A moulded valve flap of glass-filled PPS is hollow underneath, with ribs about 4 mm thick round cells up to 29 mm wide. This part closes those cells for good and becomes the flap's tension side. Measured from the plane of the rib ends, the recess that receives it is 5.8 mm deep, and 143.2 mm across at that plane, widening by 1 degree toward its mouth. At least 1.5 mm of that depth must remain for a silicone facing, which is cured hot onto the part and needs a flat bed. Water at 12 bar, and 24 at proof, presses on the closed cells, and the flap as a whole bends under 15 kN over a 126 mm seat. Build 3,000 a year.

To weld to the flap and shrink with it, the plate is of the same PPS with 40% glass. It is a plain disc, moulded 4.5 mm thick and 4 mm once welded, close to the ribs' own thickness. Taken as a clamped strip over a 29 mm cell, it sees 1.2 × 29²/(2 × 4²) = 32 MPa at 12 bar and twice that at proof. The flap's overall bending comes on top, so the hot-plate weld and the plate need a proof test together.

It is injection moulded from a sprue in the middle. The melt runs outward evenly and leaves no knit line across the side in tension.

The disc is 142.9 mm across, with the recess's own 1 degree of draft. That leaves 0.2 mm all round: the recess centres the plate, and the plate still reaches the ribs. Both faces are plain, one for the weld and one as the silicone's bed. With 4 mm used, 1.8 mm of the recess is left for the rubber.

The weld face has 0.5 mm of stock for the hot plate to melt, which is the usual loss. Moulded at 4 mm, the disc would end 3.5 mm thick and see 1.2 × 29²/(2 × 3.5²) = 41 MPa at 12 bar, not 32. Whatever the rib ends melt as well lets the plate sit deeper, and leaves more room for the rubber.

CAD program (FreeCAD, mm):

```python
"""Backing plate as moulded, weld face up: the plane of the rib ends is z = 9, and the recess opens downward."""

import math
import FreeCAD as App
import Part
from FreeCAD import Vector

DRAFT = 1
SLOPE = math.tan(math.radians(DRAFT))
DISC_Z = 3.2
FACING_Z = 2
FACING_T, BED_D = 3, 143.4  # the facing, and the recess that takes it and the plate
PLATE_T, PLATE_PLAY = 4, 0.4  # a welded plate shuts the cells, in place of a solid disc too thick to mould
BED_Z = FACING_Z + FACING_T
WELD_STOCK = 0.5  # the hot plate melts this off the weld face
WELD_Z = BED_Z + PLATE_T
low = BED_Z
high = WELD_Z + WELD_STOCK
play = PLATE_PLAY

r_low = (BED_D - play) / 2 - (low - DISC_Z) * SLOPE
r_high = r_low - (high - low) * SLOPE
bed = Part.makeCone(r_low, r_high, high - low, Vector(0, 0, low))

result = bed
Part.show(result)
```
